Design the bearing carrier for the pinion shaft of a belt reducer; 450 a year.

Heights are from the mounting face of the reducer's plate. The plate is 15 mm thick, with a 48 mm bore and four M6 threads on a 60 mm circle. The carrier enters from the top.

It holds two sealed 6202 bearings (15 × 35 × 11 mm), one with its outer face at 0 and one at 40 mm. Their inner rings are kept 18 mm apart by a 20 mm sleeve. A 94 mm pulley turns above, its underside at 43 mm. At motor stall its belt pulls it sideways with about 530 N, centred at 54 mm.

The pinion's teeth are centred 14.5 mm below the face. At motor stall they push sideways with 1,700 N, and their helix adds about 570 N along the shaft, either way. The pinion must run true to its rack. Expect fine wood dust around it.

Two bearing seats must share one axis, and that axis must be square to the plate. A single turned piece in 6061-T6 does this, drilled and anodised afterwards.

The bearings' centres are 29 mm apart and the pinion overhangs by 20 mm. The teeth's sideways push therefore loads the lower bearing with 1,700 × 49 / 29 = 2,900 N. The belt pulls 19.5 mm above the upper bearing's centre and adds 530 × 19.5 / 29 = 360 N, partly across that push. With the tilt from the helix thrust, this comes to about 3,300 N. Spread over 35 × 11 mm, that is about 9 MPa, which aluminium carries easily.

Each seat is 34.99 mm, a light press fit, and ends at a shoulder with a 31 mm bore. The shoulders are 18 mm apart, like the inner rings, so the bearings are not forced against each other. Each shoulder takes the helix thrust in one direction.

A 47.96 mm spigot fills the plate's full 15 mm and centres the housing. The flange above is 72 mm wide and 10 mm thick. Between the 48 mm barrel and the flange's edge, a 10 mm screw head has 1 mm free on either side. The screw heads end at 31 mm, well below the pulley.

The model, in build123d:

```python
"""Bearing housing."""

from math import cos, pi, radians, sin
from build123d import *

RIGHT = (1, 0, 0)
FRONT = (0, 1, 0)
UP = (0, 0, 1)
CUT = Mode.SUBTRACT
CLEAR = {3: 3.4, 4: 4.5, 5: 5.5, 6: 6.6, 8: 9, 10: 11}  # clearance holes


def row(first, step, count):
    return tuple(first + step * k for k in range(count))


def circle(d, count, start=0):
    return [(d / 2 * cos(a), d / 2 * sin(a)) for a in row(radians(start), 2 * pi / count, count)]


REDUCER_PLATE, HOUSING_D, HOUSING_FLANGE, HOUSING_CIRCLE, HOUSING_TOP = 15, 48, (72, 10), 60, 40
BEARING, BEARING_FIT = (15, 35, 11), 0.01  # 6202: shaft k5, housing N7


def frame(at, z=UP, x=None):
    """A place whose z axis points along z."""
    x = x or (RIGHT if abs(Vector(z).X) < 0.99 else FRONT)
    return Location(Plane(origin=at, x_dir=x, z_dir=z))


def rods(points, way, d, length, mode=Mode.ADD):
    with Locations(*[frame(p, way) for p in points]):
        Cylinder(d / 2, length, align=(Align.CENTER, Align.CENTER, Align.MIN), mode=mode)


def holes(points, way, d, depth, sink=None):
    """Holes that enter at the points; sink is a counterbore's diameter and depth."""
    rods(points, way, d, depth, CUT)
    if sink:
        rods(points, way, *sink, CUT)


def outline(points):
    """A face through (u, v) or (u, v, corner radius)."""
    with BuildSketch(mode=Mode.PRIVATE) as sketch:
        Polygon(*[p[:2] for p in points], align=None)
        for u, v, radius in (p for p in points if len(p) == 3):
            fillet(sketch.vertices().sort_by_distance((u, v, 0))[0], radius)
    return sketch.sketch


def turned(profile, axis="z", mode=Mode.ADD):
    """Revolves (radius, position) about the z or y axis."""
    revolve((Plane.XZ if axis == "z" else Plane.XY) * outline(profile), Axis.Z if axis == "z" else Axis.Y, mode=mode)


HOUSING_HOLES = [(u, v, 0) for u, v in circle(HOUSING_CIRCLE, 4, 45)]

r, flange, seat = HOUSING_D / 2, HOUSING_FLANGE[0] / 2, (BEARING[1] - BEARING_FIT) / 2
top, w = REDUCER_PLATE + HOUSING_FLANGE[1], BEARING[2]
with BuildPart() as part:
    turned([(seat + 0.4, 0), (r - 0.52, 0), (r - 0.02, 0.5), (r - 0.02, REDUCER_PLATE), (flange, REDUCER_PLATE), (flange, top), (r, top), (r, HOUSING_TOP),
            (seat + 0.4, HOUSING_TOP), (seat, HOUSING_TOP - 0.8), (seat, HOUSING_TOP - w), (15.5, HOUSING_TOP - w), (15.5, w), (seat, w), (seat, 0.8)])
    holes(HOUSING_HOLES, UP, CLEAR[6], top)

result = part.part
```
